- Purpose: the back rest of a toy driver's seat. It must also keep the loose seat plate from lifting off its supports.
- Datum: top face of the deck below the seat, on the seat's middle line.
- Deck: 2.5 mm thick, with a slot 9.8 mm wide across the truck and 2.8 mm long.
- Seat plate: 2.5 mm thick and 45 mm wide. Its top face is 27.5 mm above the datum, with a slot 14.3 × 2.8 mm straight above the one in the deck.
- A hose passes 10.5 mm below the deck's underside.
- The cab roof is 86 mm above the datum.
- The piece goes in from above. A child fits it without tools or glue and can remove it.
- Loads: light pulls by fingers on seat and driver.
- Black, for indoor use; 30,000 a year.

The back rest is already above the seat and the deck below it, so one flat piece can clamp the two together. It is laser cut from 2.5 mm MDF, printed black.

Above the seat it is 45 mm wide, like the seat, and 19 mm high. Below, it narrows to a 14 mm tongue that passes the seat's slot and stands on the deck. The shoulders at the change of width lie on the seat and hold it down.

The tongue ends in a round-headed tab, 9.5 mm wide, that goes through the deck. A rubber ring of 6 mm bore is stretched over the head and closes in a 5.6 mm neck. The neck sits close enough to the deck to squeeze the ring by 0.3 mm, which keeps the joint tight. The head reaches under 6 mm below the deck, clear of the hose.

CAD program (OpenSCAD, mm):

```openscad
// Seat back. Its tongue passes the seat and is ringed under the deck, which locks the seat on its supports.
//
// Drawn flat, x across the truck and y up from the ground: the datum, the deck's top face, lies at y = DECK_TOP = 57.5.

$fn = 96;

T = 2.5;
LEAD = 0.4;  // lead-in at the lower corners of the tongue
RING_CORD = 2.5;
RING_TAB = 9.5;
RING_NECK = 5.6;
RING_TAB_OUT = 5.5;
RING_SEAT = 0.95;  // the neck squeezes the ring 0.3 against the board
DECK_Z = 55;
DECK_TOP = DECK_Z + T;
SEAT_Z = 82.5;
SEAT_HALF = 22.5;
SEAT_TOP = SEAT_Z + T;
BACK_TONGUE = 14;
BACK_TOP = 104;
eps = 0.01;

function xy(corner) = [corner[0], corner[1]];

// The arc of radius r that rounds the outer corner p, between a and b, counterclockwise.
function arc(a, p, b, r) =
    let (
        d = (p - a) / norm(p - a),
        e = (b - p) / norm(b - p),
        turn = acos(d * e),
        centre = p - r * tan(turn / 2) * d + r * [-d[1], d[0]],
        start = atan2(d[1], d[0]) - 90,
        steps = ceil($fn * turn / 360)
    )
    [for (i = [0:steps])
        let (angle = start + turn * i / steps)
        centre + r * [cos(angle), sin(angle)]];

// Corners are [u, v, radius], counterclockwise; radius 0 leaves a corner sharp.
module outline(corners) {
    n = len(corners);
    polygon([
        for (i = [0:n - 1])
            let (p = xy(corners[i]), r = corners[i][2])
            each r > 0
                ? arc(xy(corners[(i + n - 1) % n]), p, xy(corners[(i + 1) % n]), r)
                : [p]
    ]);
}

// The corners of one half, and their mirror image about v.
function both_sides(half) = concat(
    half,
    [for (i = [len(half) - 1:-1:0])
        if (half[i][0] != 0) [-half[i][0], half[i][1], half[i][2]]]
);

// A round head over a neck, for a rubber ring.
module ring_tab() {
    difference() {
        outline(both_sides([
            [RING_TAB / 2, -eps, 0],
            [RING_TAB / 2, T + RING_TAB_OUT - 0.9, 2.5],
            [0, T + RING_TAB_OUT + 0.3, 7]
        ]));
        for (side = [-1, 1])
            translate([side * (RING_NECK + RING_CORD) / 2, T + RING_SEAT])
                circle(d = RING_CORD);
    }
}

linear_extrude(height = T) {
    outline(both_sides([
        [BACK_TONGUE / 2, DECK_TOP, LEAD],
        [BACK_TONGUE / 2, SEAT_TOP, 0],
        [SEAT_HALF, SEAT_TOP, 0],
        [SEAT_HALF, BACK_TOP, 1.5]
    ]));
    translate([0, DECK_TOP])
        rotate(180)
            ring_tab();
}
```
